- Covers the electronics at a drone's nose and houses its two positioning antennas, which need a clear view of the sky.
- Datum: centre line, at the level of the front rim; x across, y aft, z up.
- A lower fairing meets the rim from below. Its outline runs through (±75, −109), (±98, −49), (±175, −32) and (±184, 40).
- The frame's rails, x = ±155 to ±185, lie beneath from y = 70, where their tops are at z = −5, and fall 12° aft; leave 1 mm above them. That line meets the level rim at y = 52.
- A deck at z = −4 takes 3.5 mm screws from below at (±145, 40) and (±48, −32).
- Antennas at (±157, 100): tapered, 30.9 mm across at z = 36 and 22.5 mm at their top, z = 83.5.
- An electronics box, 150 x 64 mm, centred at y = 29, rises to z = 31.
- Keep within x ±195, where arms fold past. Between y = 110 and 130 keep within ±185 below z = −10: the arms' hinge brackets stand there, against the rails. Between x ±90 nothing may reach aft of y = 120, where loads are mounted.
- Sun, spray, knocks; 200 a year.

The antennas rule out metal, and the sun rules out ABS, so this is ASA with a 2.4 mm wall. It is moulded in one piece and drawn upward. The parting line follows the rim: level at the nose, then sloping down along the rails.

Drawing it upward decides the shape. The side walls lean in by 1.5°, and each antenna stands in a closed stub with 5° of taper, which matches the antenna and leaves the tool easily. The stubs rise to z = 86.

Four posts hang from the roof to the deck, with 2.8 mm pilot holes for the screws, so no screw breaks the outer surface and no water gets in there. At the back the middle stops at about y = 113 and leaves the load's place open. Two wings run on over the rails to y = 197.

The part in CadQuery (millimetres):

```python
"""Hood."""

import cadquery as cq
from math import radians, sin, sqrt, tan

frame_height, frame_pitch = 530, 12
rail_h = 55
rail_top = rail_h / 2
corner_y = 308
deck_t = 2
bend_k = 0.38
nose_bends = [(30, -frame_pitch, 0), (84.5, -90, 108)]
nose_boss_at = [(-145, 66), (145, 66), (-48, 138), (48, 138)]
lamp_y = 132
box_y = 77
cover_wall, cover_draft, cover_half, cover_gap = 2.4, 1.5, 184, 1
boss_d = 7
boss_pilot = 2.8
hood_pilot = 28
hood_rows = [(-115, 7, 100, -8), (-49, 30, 96, 2), (35, 61, 90, 8), (110, 85, 90, 9), (205, 108, 92, 8)]
hood_plan = [(75, -109, 5), (98, -49, 5), (175, -32, 5), (cover_half, 40, 40), (cover_half, 197, 3), (174, 197, 3), (95, 113, 30)]
hood_ridge, hood_lip = 22, (1.5, 4)
stub_at, stub_top, stub_d, stub_taper = (157, 100), 86, 27, 5
scoop_depth = 15
sides = (-1, 1)
Z = cq.Vector(0, 0, 1)


def outline(*points):
    """A closed wire in the XY plane through (x, y) or (x, y, corner radius)."""
    corners = [cq.Vector(p[0], p[1]) for p in points]
    count, spans = len(points), []
    for i, p in enumerate(corners):
        r = points[i][2] if len(points[i]) > 2 else 0
        if not r:
            spans.append((p,))
            continue
        a, b = (corners[i - 1] - p).normalized(), (corners[(i + 1) % count] - p).normalized()
        half = a.getAngle(b) / 2
        spans.append((p + a * (r / tan(half)), p + (a + b).normalized() * (r / sin(half) - r), p + b * (r / tan(half))))
    edges = []
    for i, span in enumerate(spans):
        if len(span) == 3:
            edges.append(cq.Edge.makeThreePointArc(*span))
        following = spans[(i + 1) % count][0]
        if (following - span[-1]).Length > 1e-6:
            edges.append(cq.Edge.makeLine(span[-1], following))
    return cq.Wire.assembleEdges(edges)


def both_halves(points):
    """The points of the +x half, and their mirror images."""
    return [*points, *[(-p[0], *p[1:]) for p in reversed(points)]]


def inset(points, by):
    """An anticlockwise outline moved inward; corner radii follow."""
    moved = []
    for a, p, b in zip(points[-1:] + points[:-1], points, points[1:] + points[:1]):
        u = cq.Vector(p[0] - a[0], p[1] - a[1]).normalized()
        v = cq.Vector(b[0] - p[0], b[1] - p[1]).normalized()
        q = cq.Vector(p[0], p[1]) + (Z.cross(u) + Z.cross(v)) * (by / (1 + u.dot(v)))
        moved.append((q.x, q.y, *[max(r - by * (1 if u.cross(v).z > 0 else -1), 0.6) for r in p[2:]]))
    return moved


def drafted(points, z0, z1, wall=0.0, draft=cover_draft):
    """A prism that has the outline at z = 0 and narrows upward."""
    wires = [outline(*inset(points, wall + z * tan(radians(draft)))).moved(cq.Location((0, 0, z))) for z in (z0, z1)]
    return cq.Workplane(obj=cq.Solid.makeLoft(wires, True))


def turned(*points):
    """A solid of revolution about Z from (radius, z) points."""
    return cq.Workplane("XZ").polyline(points).close().revolve(360, (0, 0), (0, 1))


def allowance(angle, t):
    """The flat length of a bend whose inside radius is one thickness."""
    return radians(abs(angle)) * t * (1 + bend_k)


def panel(bends, t, count):
    """Where the flat's coordinates lie after the first count bends."""
    place = cq.Location()
    for start, angle, _ in bends[:count]:
        centre = 2 * t if angle > 0 else -t
        place = place * cq.Location((0, start, centre), (1, 0, 0), angle) * cq.Location((0, -start - allowance(angle, t), -centre))
    return place


def spot(place, *point):
    return cq.Vector((place * cq.Location(point)).toTuple()[0])


FRAME = cq.Location((0, 0, frame_height), (1, 0, 0), -frame_pitch)
NOSE_DECK = FRAME * cq.Location((0, -corner_y, rail_top), (0, 0, 1), 180)
LEVEL, LAMP_TAB = (NOSE_DECK * panel(nose_bends, deck_t, n) for n in (1, 2))
lamp = spot(LAMP_TAB, 0, lamp_y, deck_t)
NOSE = cq.Vector(lamp.x, lamp.y - scoop_depth - cover_wall, spot(LEVEL, 0, box_y, deck_t).z + 4)


def stub_cone(wall, bottom):
    top, slope = stub_top - wall, tan(radians(stub_taper))
    radius = lambda z: stub_d / 2 - wall + (stub_top - z) * slope
    cone = turned((0, bottom), (radius(bottom), bottom), (radius(top), top), (0, top))
    return cone.faces(">Z").edges().fillet(max(3 - wall, 0.6))


def boss(x, y, z, height=70):
    """A post that stands down from a cover onto its deck."""
    post = turned((0, 0), (boss_d / 2 - 0.3, 0), (boss_d / 2 - 0.3 + height * 0.012, height), (0, height))
    return post.translate((x, y, z))


def pilot(x, y, z, depth):
    hole = turned((0, -1), (boss_pilot / 2, -1), (boss_pilot / 2, 0), (boss_pilot / 2 - depth * 0.01, depth), (0, depth))
    return hole.translate((x, y, z))


def hood_body(wall):
    """Roof and shoulders within the plan outline, with the recess, the two antenna stubs and a lip at the foot of the rear wall; wall gives the room inside."""
    rings = []
    for y, roof, half, belt in hood_rows:
        slope = (roof - belt) / (cover_half - half)
        sink = wall * sqrt(1.11 + slope**2)
        ridge = half - (sink - wall * 1.06) / slope
        ring = outline(*both_halves([(200, -70), (200, belt - 16 * slope - sink), (ridge, roof - wall * 1.06, hood_ridge - wall)]))
        rings.append(ring.moved(cq.Location(cq.Plane((0, y, 0), (1, 0, 0), (0, -1, 0)))))
    floor = both_halves([(36, -52), (55, -26), (55, 190)])
    levels = [outline(*inset(floor, -wall * 0.35 - (z + wall) * 1.4)).moved(cq.Location((0, 0, z))) for z in (-wall, 16)]
    recess = cq.Solid.makeLoft(levels, True).moved(cq.Location((0, 0, 39.5), (1, 0, 0), 18.5))
    body = (
        cq.Workplane(obj=cq.Solid.makeLoft(rings))
        .intersect(drafted(both_halves(hood_plan), -60, 120, wall))
        .cut(cq.Workplane(obj=recess))
    )
    if not wall:
        rear = both_halves([(cover_half - 6, stub_at[1]), (cover_half - 6, 210)])
        lip = (
            drafted(both_halves(hood_plan), -60, 60, -hood_lip[0])
            .intersect(drafted(rear, -60, 60))
            .intersect(under_hood().translate((0, 0, hood_lip[1])))
        )
        body = body.union(lip)
    for s in sides:
        body = body.union(stub_cone(wall, 0).translate((s * stub_at[0], stub_at[1], 0)))
    return body


def under_hood():
    """All that lies below the hood's rim: level at the nose, then along the top of the rails."""
    a, b = (spot(FRAME, 0, y, rail_top + cover_gap) - NOSE for y in (-corner_y, 0))
    knee = a.y + a.z / tan(radians(frame_pitch))
    return (
        cq.Workplane("YZ")
        .polyline([(-200, 0), (knee, 0), (b.y, b.z), (b.y, -150), (-200, -150)])
        .close()
        .extrude(260, both=True)
    )


hood_bosses = [(spot(LEVEL, x, y, deck_t) - NOSE).toTuple() for x, y in nose_boss_at]


def make_hood():
    hood = hood_body(0).cut(hood_body(cover_wall)).cut(under_hood())
    boss_room = hood_body(cover_wall / 2)
    for p in hood_bosses:
        hood = hood.union(boss(*p).intersect(boss_room))
    for p in hood_bosses:
        hood = hood.cut(pilot(*p, hood_pilot))
    return hood


result = make_hood()
```
